- Spacer that holds a sheet chain guard off the front wall of an oil tank.
- Datum: the tank's steel front wall. The guard's inner face stands 54 mm in front of it.
- The guard is 2 mm thick and is taken off for chain service. An M5 × 12 screw comes through it on the post's axis.
- A running roller chain passes the post, and its nearest edge is 11.8 mm from the axis. A pump flange is 12 mm away.
- Load: someone leaning on the guard, taken as 250 N across the post's outer end.
- Damp, oily surroundings.
- 40 a year.

The chain limits the thickness and the screw sets the least that will do. Round bar of 14 mm leaves 4.8 mm to the chain and still has 4.5 mm of metal round an M5 thread.

It bends as a short cantilever: 250 N × 54 mm = 13.5 N m. The root has a modulus of 269 mm³, so the stress is 50 MPa.

The post is a 54 mm length of bright S355 bar. It needs no turning, only a square saw cut at each end. The steel can be welded to the tank's wall, so no hole has to go through into the oil.

The outer end is tapped M5, 12 mm deep. The screw enters by 10 mm after passing the guard, so it clamps the sheet before it reaches the end of the thread.

The part in CadQuery (millimetres):

```python
"""Guard post, from its outer end, with z toward the guard; the tank's wall is at z = -54."""

import cadquery as cq

PITCH = {4: 0.7, 5: 0.8, 6: 1, 8: 1.25, 10: 1.5, 12: 1.75, 16: 2}
TANK_X = (-686, -420)
GUARD_X = -742
GUARD_T = 2
POST_D = 14


def core_size(d, pitch=None):
    return {8: 6.8, 12: 10.2}.get(d, d - PITCH[d]) if pitch is None else d - pitch


def drilled(body, d, depth):
    return body.cut(cq.Workplane("XY").circle(d / 2).extrude(-depth))


def tapped(body, d, depth, pitch=None):
    """A blind thread, with its core hole three pitches deeper."""
    body = drilled(body, d, depth)
    return drilled(body, core_size(d, pitch), depth + 3 * (pitch or PITCH[d]))


post = cq.Workplane("XY").circle(POST_D / 2).extrude(-(TANK_X[0] - GUARD_X - GUARD_T))
post = tapped(post, 5, 12)

result = post
```
